- Joins the moving end of a welded metal bellows to a valve stem, leak-tight to 1e-9 mbar l/s.
- Datum: a step on the stem, just under this part. Above the step the stem is 15.5 mm thick; below it, 15.95 mm.
- Bellows: hangs from the datum plane, 28 mm outside and 17 mm inside, made of 0.1 mm rings. Its last ring is edge-welded to this part at 28 mm diameter. This weld is made first, the one to the stem after it.
- The stem is slotted from 5.5 mm above the datum upward, so the joint must end below that.
- On each 53 mm stroke the part dips into a cup with a 31.5 mm bore.
- Load: air below, vacuum above. Between the stem and the bellows' 22.5 mm mean diameter that is 209 mm² × 0.1 MPa = 21 N.
- Baked at 120 °C, 750,000 cycles.
- 800 pieces a year.

Two very different welds meet on this small ring: one to a 0.1 mm bellows ring and one to a solid stem. It is turned from 316L, which welds well and suits the vacuum.

A thick edge would draw the heat away from the 0.1 mm ring. The rim is therefore thinned to a 0.25 mm lip, from 26 mm out to 28 mm diameter. The underside is recessed by 0.3 mm inside 24.5 mm, so the bellows' last ring bears only near its weld.

Over this recess the plate is 1.7 mm thick. A neck of 18.5 mm diameter rises from it to 4 mm, with a wall of about 1.5 mm. The stem is welded at the top of the neck, 3.75 mm above the finished lip, which keeps that heat off the first weld. The neck ends 1.5 mm below the stem's slot.

The bore is 15.54 mm. It slides over the 15.5 mm stem but cannot pass the 15.95 mm step. Because of the recess, the step catches it only 0.3 mm below its nominal height, so the height has to be set for welding.

The part in CadQuery (millimetres):

```python
"""Bellows collar."""

import cadquery as cq

STEM_HEAD_D = 15.5
BELLOWS_OD = 28
WELD_LIP_T, WELD_LIP_ROOT, DISH_D, DISH_DEPTH = 0.25, 26, 24.5, 0.3  # the end diaphragms are edge-welded to thin lips
COLLAR_T, COLLAR_NECK, COLLAR_H, COLLAR_BORE = 2, 18.5, 4, STEM_HEAD_D + 0.04
COLLAR = [(COLLAR_NECK, COLLAR_H), (COLLAR_NECK, COLLAR_T), (WELD_LIP_ROOT, COLLAR_T), (WELD_LIP_ROOT, WELD_LIP_T),
          (BELLOWS_OD, WELD_LIP_T), (BELLOWS_OD, 0)]
profile = [(COLLAR_BORE, COLLAR_H), *COLLAR, (DISH_D, 0), (DISH_D, DISH_DEPTH), (COLLAR_BORE, DISH_DEPTH)]

result = (
    cq.Workplane("XZ")
    .polyline([(d / 2, z) for d, z in profile])
    .close()
    .revolve(360, (0, 0), (0, 1))
)
```
